Squeezed with up to 225 N at 125 mm from its hinge, the upper lever of a garlic press must put 1,340 N on food 21 mm out and clear the holes beneath. From the hinge centre (x along the lever, y up), it turns on a 4 mm pin between ears of 4.7 mm radius, 17.6 mm apart, astride a hub 8 mm in diameter and 10.8 mm wide. It opens 205°, until its nose lies on flats below the ears, 4.55 mm from the hinge and facing 222°. It enters a chamber with a rear wall of 37.4 mm radius and sides 19.4 mm apart, which close in to 17.6 mm between x = 13 and x = 4.2 and narrow 1° a side downward. It clears the chamber's rim, an arc through (2, 1.8), (24, 4.4) and (46, 4.3), and stops at (56, 5.6). The bed below, which swings out on the hub, is tilted 40° down and 3.9 to 5.2 mm thick at its holes, has a 165 mm radius and passes 1.8 mm under the hinge; its holes, at least 2.1 mm wide, stand 3.6 mm apart in rows of 3, 2, 3, 2, 3, 4, 5, 4, 5, 4, 5 and 4, every 2.5 mm from 5.9 mm out. A soft grip, 17 to 21 mm wide and 11 to 12 mm deep, covers x = 60 to 160. Yearly need: 100,000, bright and easily rinsed.

Forty-four studs, a fork and a handle core in one piece suit die casting, in zinc alloy No. 3 with chrome plating. The plunger's face follows the bed. When shut, it lies 0.2 mm above the bed and 0.3 mm from the chamber walls.

Each hole gets a stud that tapers from 1.8 to 1.1 mm. Studs are 5 mm long at most, which brings the last row within 0.1 mm of the holes' outer ends; at 4 mm it would stop 1.1 mm short. Nearer the hinge they are only 0.18 mm long for each millimetre from it, because there they swing on a tight arc. So the first row stops 3.1 mm short, and the studs do not clear all the holes fully. Longer ones would jam there: to reach right through, a tip in the first row would enter 2.1 mm off the hole's centre, where it has only about 0.5 mm of room. The instructions must tell the user to swing the bed out and rinse away the rest. The lead engineer must decide whether that will do, or whether a cleaning comb is to be packed with the press.

Behind the face the plunger is cut back to a web, open at both sides and the rear for rinsing. It is 3.2 mm thick, and thins to about 2 mm at its rear edge, because the cores of the grooves widen 1° a side as they leave. Grooves hollow the cap from its hidden side, since sinks would show in the chrome. Studs and grooves leave the die on two slides, square to each other.

The fork is 17.1 mm wide, which leaves 0.25 mm a side before plating. A ribbed tang with side pockets carries the bending and keys the grip.

The part in build123d (millimetres):

```python
"""Plunger lever."""

from functools import cache
from math import copysign, radians, sqrt, tan
from build123d import *

LENGTH = 165
HALF = 12  # half the width of the head
DRAFT = 1  # degrees, on cores and slides
CROWN, BACK_CROWN = 0.4, 0.8  # inner and outer faces fall away so far at each side, which gives them draft
CAP_EDGE_R = 0.5
HEAD = [
    (-6, 10.8, -73, 2, 3.7, 1.4),
    (0, 11.2, -65, 2, 7, 1.6),
    (6, 11.6, -57, 2, 9.7, 2.4),
    (12, 11.9, -49, 2, 12, 3.3),
    (18, 12, -41, 2, 13.6, 3.9),
    (24, 12, -33, 2, 14.8, 4.4),
    (30, 12, -25.2, 2.2, 15.6, 4.8),
    (36, 11.7, -17.9, 3.5, 16, 5),
    (42, 11, -12.4, 5, 16.4, 5),
    (48, 9.9, -9, 5.8, 16.7, 5),
    (54, 8.9, -7.2, 6, 17, 5),
    (60, 8.4, -6.6, 6, 17.4, 5),
    (66, 8.3, -6.7, 6, 17.9, 5),
]
EAR_R, NOTCH_R = 4.7, 3
FACE_R = 75  # the perforated face, which runs into the ears
FACE_AIM = 39  # degrees from the hinge to the centre of that face
FACE_CENTRE = Vector(FACE_R - EAR_R, 0).rotate(Axis.Z, FACE_AIM)
SEAM = [(2, 1.8), (24, 4.4), (46, 4.3)]  # the arc on which the levers meet
SEAM_GAP = 0.2  # in the middle, so that only the pads meet
CAP_END = (70, 8.3)
CAP_NOSE, CAP_LEAN = 5.3, 31  # the cap's nose: how far from the hinge, and how many degrees it leans over the ears
STOP_AT, STOP_PAD, STOP_HALF = (56.2, 5.6), (2, 3), 4  # the pads on which the necks meet
PLATE_GAP = 0.05  # room between the pads for their plating
OPEN = 205  # degrees, until a flat on the cap's nose lies on the flats below the ears
LAND_AT, LAND_AIM = 4.55, 222  # those flats: how far from the hinge, and the way they face in degrees
CHAMBER_R = 37.4  # the rear wall is an arc about the hinge
CHAMBER_HALF, EARS_HALF = 9.7, 8.8  # between the walls and between the ears, level with the hinge
WALLS = dict(side=[(4.2, EARS_HALF, 20), (13, CHAMBER_HALF, 20)], rear=(CHAMBER_R, 1.8))
LEAD_IN = 0.5  # on the edges of chamber, sieve and plunger that pass each other
POCKET_R = 2.2
SIEVE_TILT = 40
SIEVE_GAP = 0.25
BED_R, BED_AT = 165, 1.8  # the bed's radius, and how far it passes from the hinge
BED_CENTRE = Pos(Y=BED_R - BED_AT)
OUTSIDE, BED = (Pos(FACE_CENTRE), FACE_R), (Rot(Z=-SIEVE_TILT) * BED_CENTRE, BED_R)
HOLE_ROWS = [3, 2, 3, 2, 3, 4, 5, 4, 5, 4, 5, 4]
FIRST_ROW = 5.9
ROW_PITCH = 2.5
HOLE_PITCH = 3.6
HUB_R = 4
HUB_HALF = 5.4
PLUNGER_GAP, END_GAP = 0.3, 0.2  # to the walls, and to the sieve when shut
FORK_R, FORK_GAP, HUB_GAP = 4.2, 0.25, 0.15  # its two lugs run free of the ears and of the sieve's hub when plated and riveted
GUSSET, GUSSET_R = [(3.7, 1.8), (3.7, 1), (5.4, 1), (5.4, 5.4), (3.3, 5.4)], 0.7  # blends the lugs into the cap's nose
SLOT_R, SLOT_CORNER_R = HUB_R + SIEVE_GAP, 0.4  # the slot between them runs round the sieve's hub, 0.25 mm clear of it
SHOE = [(10.4, 10), (10.4, 2), (7.6, -1.5), (7.6, -4.8), (17, -11.4), (25, -15.8), (40, -21), (40, 10)]
WEB_HALF, WEB_R = 1.6, 1.2
WEB_THROAT, THROAT_R = [(38, -12), (52, -12), (52, 4.4), (32.4, 12)], 7  # cut away, so that the web runs smoothly into the cap
GROOVE = [(7.8, 4.8), (7.6, 8.2), (19, 11.9), (31, 13.7), (42.6, 14.4)]  # the floor of the cap's groove on each side of the web
GROOVE_SIDE = [(0, 8.7), (28, 8.7), (44, 5.8)]  # its outer wall: place across its core, and half width
KEY_POCKET, KEY_HALF = [(50.8, 14.5), (57.5, 14.8)], 2.2
STUD_D, STUD_TIP, STUD_R = 1.8, 1.1, 0.3  # one stud for each hole, rounded at tip and root
STUD_L, STUD_SUNK = 5, 0.5  # out of the curved shoe, and into it
STUD_RISE = 0.18  # near the hinge, where they swing on a tight arc, they are only so long for each mm from it
HINGE_HOLE = 4.1
PLUNGER_GRIP = dict(
    rows=[(54, 5.3, 17.1, 8.7, 5, 1), (76, 8.5, 19.1, 8.4, 5, 1), (98, 9.7, 20.3, 8.6, 5, 1.2),
          (120, 9, 20.3, 9.2, 5, 1.6), (142, 6.8, 18.6, 9.9, 4.8, 2.2), (164, 3.4, 15.1, 10.4, 4.5, 3)],
    mouth=((60, 12), -20, 60), tip=((160.4, 7), 8, 28),
    first=0.115, notch=(155, 10.9), gate=(-SIEVE_TILT, 115.2))
TANG = [(1, 1.1, 4.2), (1, 1.1, 4.2), (1.2, 2.4, 2.6), (1.9, 3.8, 1.2), (2.4, 4.8, 0.8), (2.6, 5.4, 0.8)]
TANG_POCKETS, TANG_RIB = [(0.38, 3.6), (0.63, 3.6), (0.86, 3.2)], 0.05  # end along the tang, and width; and from one to the next
TANG_POCKET_R, TANG_WEB, TIP_WALL = 0.6, 1.6, 2.5
ROOT_R = 0.5  # between the tang and its shoulder
NOTCH_W = 1.6


def section(x, inner, outer, half, outer_r, inner_r):
    """A D-shaped section across a lever, with both faces crowned."""
    way = copysign(1, outer - inner)
    fall = min(1, abs(outer - inner) / 8)
    a, b = inner + way * CROWN * half / HALF, outer - way * BACK_CROWN * fall
    outward = Axis((0, 0, 0), (way, 0, 0))
    with BuildSketch(Plane.YZ.offset(x)) as sketch:
        with BuildLine():
            ThreePointArc((a, -half), (inner, 0), (a, half))
            Line((a, half), (b, half))
            ThreePointArc((b, half), (outer, 0), (b, -half))
            Line((b, -half), (a, -half))
        make_face()
        fillet(sketch.vertices().sort_by(outward)[2:], outer_r)
        fillet(sketch.vertices().sort_by(outward)[:2], inner_r)
    return sketch.sketch.wire()


def bar(rows):
    return Solid.make_loft([section(*row) for row in rows])


def crowned(outline):
    """A side outline carried across the whole width, fullest in the middle."""
    reach = HALF + 1
    side = outline.wire().offset_2d(-CROWN * (reach / HALF) ** 2, kind=Kind.INTERSECTION)
    return Solid.make_loft([Pos(Z=-reach) * side, outline.wire(), Pos(Z=reach) * side])


def trimmed(blank, outline, radius):
    """A head's blank cut to its side outline, with the new edges rounded along both sides."""
    tool = crowned(outline)
    head = (blank & tool).solid()
    edges = [e for f in head.faces() if tool.shell().distance_to(f.center()) < 0.01 for e in f.edges()]
    return head.fillet(radius, [e for e in edges if edges.count(e) == 1 and e.length > 0.5 and abs(e.center().Z) > EARS_HALF - 1])


def dish(depth, face=OUTSIDE):
    """All that lies so far or further inside a face of the sieve."""
    centre, radius = face
    r, reach = radius - depth, HALF + 1
    side = r - CROWN * (reach / HALF) ** 2
    with BuildPart() as part:
        with BuildSketch(Plane.XZ):
            with BuildLine():
                ThreePointArc((side, -reach), (r, 0), (side, reach))
                Polyline((side, reach), (0, reach), (0, -reach), (side, -reach))
            make_face()
        revolve(axis=Axis.Z)
    return centre * part.part


def ahead_of(at, slant, bow, wall=0):
    """All that lies on the nose's side of a grip's mouth or tip."""
    way = Vector(1, 0).rotate(Axis.Z, slant)
    with BuildPart() as part:
        with BuildSketch(Plane(Vector(at) - way * (LENGTH + wall), x_dir=way, z_dir=way.rotate(Axis.Z, 90))):
            SlotOverall(2 * LENGTH, 2 * bow)
        extrude(amount=LENGTH, both=True)
    return part.part


def land(opened=0):
    """The plane of the opening stop, as the chamber lever has it, or the plunger lever when opened so far."""
    return Plane.YZ.rotated((0, 0, LAND_AIM - opened)).offset(LAND_AT)


def well(plan, gap=0):
    """The room within a plan, which widens toward the rim, less a gap all round."""
    (r, corner), top, deep = [size - gap for size in plan["rear"]], 20, 28
    side = [(-10, plan["side"][0][1]), *[(x, z) for x, z, _ in plan["side"]], (50, plan["side"][-1][1])]
    with BuildPart() as part:
        with BuildSketch(Plane.XZ.offset(-top)) as sketch:
            Polygon(*both_sides(side), align=None)
            for x, z, radius in plan["side"]:
                fillet([v for v in sketch.vertices() if abs(v.X - x) + abs(abs(v.Y) - z) < 0.01], radius)
            offset(amount=top * tan(radians(DRAFT)) - gap, kind=Kind.INTERSECTION)
        extrude(amount=top + deep, taper=DRAFT)
        with BuildSketch():
            with BuildLine():
                wall = CenterArc((0, 0), r, -180, 180 - DRAFT)
                Polyline(wall @ 1, wall @ 1 + (wall % 1) * 2 * top, (-r, 2 * top), wall @ 0)
            make_face()
        extrude(amount=HALF, both=True, mode=Mode.INTERSECT)
        rear = part.faces().filter_by(GeomType.CYLINDER).sort_by(SortBy.AREA)[-1].edges()
        fillet([e for e in rear if e.center().X > r / 2 and abs(e.center().Z) > EARS_HALF - 1], corner)
    return part.part


def floored(room, depth, radius, face=OUTSIDE):
    """A room down to a depth inside a face of the sieve, with the edges of its floor rounded."""
    solid = (room & dish(depth, face)).solid()
    floor = solid.faces().filter_by(GeomType.REVOLUTION).sort_by(SortBy.AREA)[-1]
    return solid.fillet(radius, floor.edges().sort_by(Axis.X)[1:])


def pocket(floor, plan, aim, radius=POCKET_R):
    """The core of a rounded pocket with that floor and that plan. It leaves toward aim, and widens that way."""
    way, reach = Vector(1, 0).rotate(Axis.Z, aim), 140
    with BuildPart() as part:
        with BuildSketch():
            right = Vector(floor[0]) + way.rotate(Axis.Z, -DRAFT) * reach
            left = Vector(floor[-1]) + way.rotate(Axis.Z, DRAFT) * reach
            Polygon(left, *floor[::-1], right, align=None)
        extrude(amount=HALF, both=True)
        with BuildSketch(Plane(way * (min(way.dot(Vector(p)) for p in floor) - 1), x_dir=way.rotate(Axis.Z, 90), z_dir=way)):
            Polygon(*plan, align=None)
        extrude(amount=1.5 * reach, taper=-DRAFT, mode=Mode.INTERSECT)
        fillet(part.edges(), radius)
    return part.part


def hub_slot():
    """The core of the fork's slot. It leaves along the studs, and widens that way."""
    way, reach = Vector(0, -1).rotate(Axis.Z, -SIEVE_TILT), 40
    with BuildPart() as part:
        with BuildSketch(), Locations(way * reach / 2):
            SlotCenterToCenter(reach, 2 * SLOT_R, rotation=90 - SIEVE_TILT)
        extrude(amount=HALF, both=True)
        with BuildSketch(Plane(way * -(SLOT_R + 1), x_dir=(0, 0, 1), z_dir=way)):
            Rectangle(2 * (HUB_HALF + HUB_GAP), reach)
        extrude(amount=reach, taper=-DRAFT, mode=Mode.INTERSECT)
        fillet([e for e in part.edges() if abs(e.center().Z) > HUB_HALF], SLOT_CORNER_R)
    return part.part


def both_sides(side):
    """A plan, from its one side."""
    return [*[(x, -z) for x, z in side], *side[::-1]]


@cache
def plunger_cores():
    groove = pocket(GROOVE, [(GROOVE_SIDE[0][0], WEB_HALF), (GROOVE_SIDE[-1][0], WEB_HALF), *GROOVE_SIDE[::-1]], -SIEVE_TILT)
    key = pocket(KEY_POCKET, both_sides([(0, KEY_HALF), (LENGTH, KEY_HALF)]), -SIEVE_TILT, WEB_R)
    return [groove, groove.mirror(Plane.XY), key, hub_slot()]


def hole_rows(depth, face=OUTSIDE):
    """Each row of the sieve's holes, in the sieve's own axes: how far from the hinge, and its places at that depth."""
    centre, radius = face[0].position.rotate(Axis.Z, SIEVE_TILT), face[1]
    for row, count in enumerate(HOLE_ROWS):
        x = FIRST_ROW + row * ROW_PITCH
        y = centre.Y - sqrt((radius - depth) ** 2 - (x - centre.X) ** 2)
        yield x, [Pos(x, y, (k - (count - 1) / 2) * HOLE_PITCH) * Rot(X=90) for k in range(count)]


def with_tang(head, grip):
    """A head with the ribbed beam that runs on inside its grip; the rubber keys into its pockets"""
    rows = []
    for (x, inner, outer, half, *_), (face, side, radius) in zip(grip["rows"], TANG):
        skin = copysign(face, outer - inner)
        rows.append((x, inner + skin, outer - skin, half - side, radius, 0.6))
    spine = Edge.make_spline([(x, inner + 0.48 * (outer - inner)) for x, inner, outer, *_ in rows])
    start, (aim, gate) = grip["first"], grip["gate"]
    with BuildPart() as pockets:
        with BuildSketch(Plane.XY.offset(TANG_WEB / 2)):
            for end, width in TANG_POCKETS:
                SlotArc(Edge.make_three_point_arc(spine @ start, spine @ ((start + end) / 2), spine @ end), width)
                start = end + TANG_RIB
        extrude(amount=HALF, taper=-2 * DRAFT)
        fillet(pockets.edges().group_by(Axis.Z)[0], TANG_POCKET_R)
        with BuildSketch(), Locations(grip["notch"]):
            RectangleRounded(HALF, NOTCH_W, ROOT_R, align=(Align.MIN, Align.CENTER))
        extrude(amount=HALF, taper=-DRAFT)
        mirror(about=Plane.XY)
    with BuildPart() as part:
        add(bar(rows))
        add(ahead_of(*grip["tip"], TIP_WALL), mode=Mode.INTERSECT)
        split(bisect_by=Plane.YZ.rotated((0, 0, aim)).offset(gate), keep=Keep.BOTTOM)
        add(head)
        shoulder = part.faces().filter_by(GeomType.CYLINDER).sort_by_distance(grip["mouth"][0])[0]
        fillet(shoulder.inner_wires()[0].edges(), ROOT_R)
        add(pockets.part, mode=Mode.SUBTRACT)
    return part.part


@cache
def cap():
    """The outside of the plunger lever, from the nose to the grip."""
    with BuildSketch() as outline:
        with BuildLine():
            seam = ThreePointArc(*[(x, y + SEAM_GAP) for x, y in SEAM])
            Polyline(seam @ 1, CAP_END, (CAP_END[0], 20), (-EAR_R, 20), seam @ 0)
        make_face()
        split(bisect_by=Plane.YZ.rotated((0, 0, CAP_LEAN)).offset(CAP_NOSE))
        fillet(outline.vertices().sort_by_distance((EAR_R, 2))[0], NOTCH_R)
        fillet(outline.vertices().sort_by_distance(SEAM[2])[0], FACE_R / 2)
    with BuildPart() as head:
        add(trimmed(bar([(x, -5, back, half, r, 1) for x, half, _, _, back, r in HEAD]), outline.sketch, CAP_EDGE_R))
        add(ahead_of(*PLUNGER_GRIP["mouth"]), mode=Mode.INTERSECT)
        split(bisect_by=land(OPEN))
        with BuildSketch(), Locations(Pos(STOP_AT) * Pos(Y=PLATE_GAP)):
            Rectangle(*STOP_PAD, align=(Align.CENTER, Align.MIN))
        extrude(amount=STOP_HALF, both=True, taper=DRAFT)
    return head.part


def plunger():
    """The shoe under the cap, on its web: its face matches the sieve, and its edges the chamber"""
    with BuildSketch() as outline:
        with BuildLine():
            rear = CenterArc((0, 0), CHAMBER_R - PLUNGER_GAP, -90, 102)
            Polyline(rear @ 1, (8, 8), (5, 5), (0, 0), rear @ 0)
        make_face()
    with BuildPart() as relief:
        with BuildSketch(Plane.XY.offset(WEB_HALF)) as side:
            Polygon(*SHOE[::-1], align=None)
            fillet(side.vertices(), WEB_R + 0.3)
        extrude(amount=HALF, taper=-2 * DRAFT)
        fillet(relief.edges().group_by(Axis.Z)[0], WEB_R)
        mirror(about=Plane.XY)
    with BuildPart() as block:
        add(crowned(outline.sketch))
        add(floored(well(WALLS, PLUNGER_GAP), END_GAP, LEAD_IN, BED), mode=Mode.INTERSECT)
        add(relief.part, mode=Mode.SUBTRACT)
    return block.part


def studs():
    """They enter the sieve's holes at the end of the stroke and push some of the pulp out"""
    for x, places in hole_rows(END_GAP, BED):
        length = min(STUD_L, STUD_RISE * x)
        sunk = (STUD_D - STUD_TIP) / 2 * STUD_SUNK / length
        with BuildPart() as stud, Locations((0, 0, (length - STUD_SUNK) / 2)):
            Cone(STUD_D / 2 + sunk, STUD_TIP / 2, length + STUD_SUNK)
            fillet(stud.edges().sort_by(Axis.Z)[-1], STUD_R)
        yield from (Rot(Z=-SIEVE_TILT) * place * stud.part for place in places)


@cache
def make_plunger_lever(drilled=True):
    """Fork, grooved cap, studded plunger and tang."""
    with BuildPart() as lever:
        add(with_tang(cap(), PLUNGER_GRIP))
        add(plunger())
        with BuildSketch() as fork:
            Circle(FORK_R)
            Polygon(*GUSSET, align=None)
            fillet(fork.vertices().sort_by_distance(GUSSET[0])[0], GUSSET_R)
        extrude(amount=EARS_HALF - FORK_GAP, both=True, taper=DRAFT)
        with BuildSketch() as throat:
            Polygon(*WEB_THROAT, align=None)
            fillet(throat.vertices().sort_by(Axis.Y)[-1], THROAT_R)
        extrude(amount=2 * WEB_HALF, both=True, mode=Mode.SUBTRACT)
        add(plunger_cores(), mode=Mode.SUBTRACT)
        add(list(studs()))
        shoe = max(lever.faces(), key=lambda face: len(face.inner_wires()))
        fillet([edge for root in shoe.inner_wires() for edge in root.edges()], STUD_R)
        if drilled:
            Hole(HINGE_HOLE / 2)
    return lever.part


result = make_plunger_lever()
```
